- Leads the light of four lamps to four symbols in a drone's roof window, each lit alone.
- Datum: z up from the floor; window centre at x 0, y −7.1, z 42.4, falling toward −y at 11.7°.
- Lamps: on a board whose top is at z 26.3, at x ±2.7, 3.7 ahead of and behind the centre. Connectors beside them reach z 29.8.
- Shell above: an upright pocket 12 × 16.6. The loose pane in it, 0.5 thick, has its underside 0.7 below the window's plane and needs support from below.
- Two bosses of the shell end at z 32.4, x ±8, y −7.1, with pilots for 1.4 tapping screws.
- No load but the pane. 200,000 pieces a year.

One piece does two jobs: it separates the lights and keeps the pane in place. The body is 11.9 × 16.5 mm at its foot, 0.1 mm smaller than the pocket. Its top is cut at the window's 11.7°, so it supports the pane all round.

Four cells run through it, each about 4.7 × 7 mm at the top, with walls of about 0.8 mm. They taper by 0.6°, and four plain pins in the mould form them. Black PP stops the light and is cheap to mould.

A 0.8 mm flange with two 1.6 mm holes lies against the bosses. Its underside is at z 31.6, which leaves 1.8 mm over the connectors. The price is a gap of 5.3 mm down to the board, through which some light can stray into the next cell; how much shows has to be tested.

The model, in CadQuery:

```python
"""Light baffle."""

import math
import cadquery as cq

HEIGHT = 47
QUADRANTS = [(-1, 1), (1, 1), (1, -1), (-1, -1)]
CLEAR_D = 1.6
BOSS_D = 3
WINDOW_Y, WINDOW_Z, WINDOW_TILT = -7.1, 42.4, 11.7
POCKET, PANE_T, PANE_SINK, PLAY = (12, 16.6), 0.5, 0.2, 0.1
BAFFLE_Z, BAFFLE_WALL, BAFFLE_SCREWS = 31.6, 0.8, [(8, WINDOW_Y), (-8, WINDOW_Y)]


def tan(angle):
    return math.tan(math.radians(angle))


def block(size, centre, zs, draft=0.0):
    """A block that narrows by the draft from the first height to the second."""
    lean = abs(zs[1] - zs[0]) * tan(draft)
    return (
        cq.Workplane("XY", origin=(*centre, zs[0]))
        .rect(*size)
        .workplane(offset=zs[1] - zs[0])
        .rect(size[0] - 2 * lean, size[1] - 2 * lean)
        .loft(ruled=True)
    )


def window_plane():
    tilt = math.radians(WINDOW_TILT)
    return cq.Plane((0, WINDOW_Y, WINDOW_Z), (1, 0, 0), (0, -math.sin(tilt), math.cos(tilt)))


def under_window(size, lift, draft=0.0):
    """An upright prism from the baffle's flange up to a plane that leans with the status window."""
    above = cq.Workplane(window_plane()).workplane(offset=lift).rect(40, 40).extrude(20)
    return block(size, (0, WINDOW_Y), (BAFFLE_Z + BAFFLE_WALL, HEIGHT), draft).cut(above)


def make_light_baffle():
    """One cell over each of the four icons' lamps."""
    size = [v - PLAY for v in POCKET]
    flange = cq.Workplane("XY", origin=(0, WINDOW_Y, BAFFLE_Z))
    ears = flange.slot2D(2 * BAFFLE_SCREWS[0][0] + BOSS_D + 0.6, BOSS_D + 0.6).extrude(BAFFLE_WALL)
    holes = (
        cq.Workplane("XY", origin=(0, 0, BAFFLE_Z))
        .pushPoints(BAFFLE_SCREWS)
        .circle(CLEAR_D / 2)
        .extrude(BAFFLE_WALL)
    )
    baffle = (
        flange.rect(*size)
        .extrude(BAFFLE_WALL)
        .union(ears)
        .cut(holes)
        .union(under_window(size, -PANE_SINK - PANE_T, 0.6))
    )
    near, far = 0.35, [width / 2 - BAFFLE_WALL - 0.05 for width in size]
    cell = [f - near for f in far]
    for sx, sy in QUADRANTS:
        centre = (sx * (near + far[0]) / 2, WINDOW_Y + sy * (near + far[1]) / 2)
        baffle = baffle.cut(block(cell, centre, (HEIGHT - 3, BAFFLE_Z), 0.6))
    return baffle


result = make_light_baffle()
```
